A flight battery is strapped under a small quadcopter's metal plate, and something must stop it sliding and keep it off the screw heads. The battery is a soft pouch pack, 44 mm long, 18 mm wide and 12 mm tall, and weighs 18.5 g with its plugs. From the plate's centre, two flush countersunk heads 4.5 mm across lie 14.14 mm ahead and behind. The strap passes through slots whose inner edges are 8.7 mm to either side.

The floor is 16 mm below the plate, and the strap under the pack takes 1.2 mm, so pad and ground clearance share 2.8 mm. In a wall knock the pack pushes sideways with about 2.2 N. One per aircraft, 300 a year.

Friction does the work here, so the pad is plain rubber sheet, cut flat on the laser with no tool to make. At a friction coefficient of 0.5, the strap has to press the pack up with 2.2/0.5 = 4.4 N to hold it in a knock.

It is 1 mm thick, which leaves 1.8 mm between strap and floor. The length of 36 mm covers both screw heads, whose outer edges lie 16.4 mm from the centre. The width of 14 mm keeps it 1.7 mm clear of each strap slot. The corners are rounded to 6.5 mm, so the ends are almost half circles. One millimetre of rubber is thin protection for a pouch cell, so the screw heads above it must stay flush.

The part in CadQuery (millimetres):

```python
"""Grip pad. Keeps the battery from sliding, and off the heads of the stack screws."""

import cadquery as cq

GRIP_L = 36
GRIP_W = 14
GRIP_T = 1
GRIP_ROUND = 6.5

result = (
    cq.Workplane("XY")
    .box(GRIP_W, GRIP_L, GRIP_T, centered=(True, True, False))
    .edges("|Z")
    .fillet(GRIP_ROUND)
)
```
